- Rotating hub of a drive wheel with the motor inside; 40 a year.
- Datum: wheel axis, z from the tyre's middle.
- Bearings: two, 165 mm outside, 18 wide, at z -32 to -14 and 14 to 32. Wheel load up to 11.6 kN at z 0.
- Shaft seal 165 x 12 at z -48 to -36.
- Ring gear: 200 mm outside, z 40 to 58. It brings in up to 321 N m in an emergency stop and has two notches for 6 mm pins.
- Face seal, 200 mm outside, beyond the ring gear.
- Removable rim: bore 210 from z -40 to 40; inner flange with bore 175 seats at z -24, six M8 on a 191 circle.
- Fixed parts: motor housing, 146 mm across up to z -51.5, then at most 140 on through the hub; gearcase from z 68; flat drive plate 111 mm above the axis, from z 44 outward.
- 75 rpm, grease inside.

Bearings, seal, ring gear and rim must all run true to each other, so one turned piece carries every seat. Ductile iron cuts cleanly, holds tapped threads and is tough enough for shock from the floor.

The seal has the same outside diameter as the bearings. I therefore run one 164.98 mm bore from the end face to z -14 for both. A 28 mm wide shoulder between the bearings locates their outer rings.

The ring gear is shrunk into a 200 mm seat against a shoulder at z 40. Two radial pin holes in the 9 mm wall around it let dowels back up the shrink fit under braking torque.

Outside, the rim slides onto 209.88 mm, 0.12 mm free, so that it comes off after years in service. Its flange rests on the face at z -24, where six M8 threads go 15 mm deep. The nose beyond is 174 mm in diameter to pass through the flange. The core ends at z -49 and 64, clear of the fixed parts. Its 218 mm lip turns 2 mm below the drive plate, so the wall around the ring gear can't grow outward.

The model, in build123d:

```python
"""Wheel core."""

from math import cos, radians, sin
from build123d import *

PITCH = {3: 0.5, 4: 0.7, 5: 0.8, 6: 1, 8: 1.25, 10: 1.5, 12: 1.75, 16: 2}
CORE = {3: 2.5, 4: 3.3, 5: 4.2, 6: 5, 8: 6.8, 10: 8.5, 12: 10.2, 16: 14}
PRESS = 0.02
DOWEL_PRESS = 0.03
LEAD_IN = 0.5
WHEEL_W = 80
CORE_D = 210
CORE_NOSE = 174
CORE_LIP = 218
CORE_END = 64
RIM_FLANGE_ZS = (-32, -24)
RIM_PCD = 191
RIM_PLAY = 0.12
BEARINGS = {"NJ202": (15, 35, 11), "NJ204": (20, 47, 14), "6204": (20, 47, 14), "61826": (130, 165, 18)}
SEATS = {size: d - PRESS for size, (_, d, _) in BEARINGS.items()}  # N7, for both wheel bearings (61826)
WHEEL_BEARING_ZS = (-32, 14)
CORE_FACE = -49
RING_D = 200
RING_ZS = (40, 58)
RING_DOWEL_L = 12


def polar(r, angle, centre=(0, 0)):
    return centre[0] + r * cos(radians(angle)), centre[1] + r * sin(radians(angle))


def circle_of(count, d, start=0, centre=(0, 0)):
    return [polar(d / 2, start + k * 360 / count, centre) for k in range(count)]


def level(z):
    return Plane.XY.offset(z)


def discs(plane, points, d):
    with BuildSketch(plane) as sketch:
        with Locations(*points):
            Circle(d / 2)
    return sketch.sketch


CENTRE = [(0, 0)]


def cut(sketch, depth):
    """Cuts into the piece behind the sketch, or in front of it if the depth is negative."""
    extrude(sketch, -depth, mode=Mode.SUBTRACT)


def drill(plane, points, d, depth):
    if points:
        cut(discs(plane, points, d), depth)


def tap_blind(plane, points, d, depth):
    drill(plane, points, d, depth)
    drill(plane, points, CORE[d], depth + 3 * PITCH[d] * (1 if depth > 0 else -1))


def turn(*profile):
    """Revolves corners (diameter, z) about z; a third number chamfers its corner."""
    with BuildSketch(Plane.XZ) as sketch:
        Polygon(*[(c[0] / 2, c[1]) for c in profile], align=None)
        for d, z, size in (c for c in profile if len(c) > 2):
            chamfer(sketch.vertices().sort_by_distance((d / 2, z, 0))[0], size)
    revolve(sketch.sketch, Axis.Z)


def ring_dowel_planes():
    """On the core's lip, each over a tooth of the ring gear."""
    return [Plane((0, s * CORE_LIP / 2, sum(RING_ZS) / 2), (0, 0, 1), (0, s, 0)) for s in (-1, 1)]


bore, width, seat = SEATS["61826"], BEARINGS["61826"][2], CORE_D - RIM_PLAY
half, (z0, z1), face = WHEEL_W / 2, WHEEL_BEARING_ZS, RIM_FLANGE_ZS[1]
with BuildPart() as piece:
    turn((bore, CORE_FACE, 1), (CORE_NOSE, CORE_FACE, 1), (CORE_NOSE, face), (seat, face, 1), (seat, half + 1), (CORE_LIP, half + 1, LEAD_IN),
         (CORE_LIP, CORE_END, 1), (RING_D, CORE_END, LEAD_IN), (RING_D, RING_ZS[0]), (RING_D - 10, RING_ZS[0]), (RING_D - 10, z1 + width + 1),
         (bore, z1 + width + 1, 1), (bore, z1), (bore - 8, z1), (bore - 8, z0 + width), (bore, z0 + width))
    tap_blind(level(face), circle_of(6, RIM_PCD), 8, -15)
    for plane in ring_dowel_planes():
        drill(plane, CENTRE, 6 - DOWEL_PRESS, RING_DOWEL_L)

result = piece.part
```
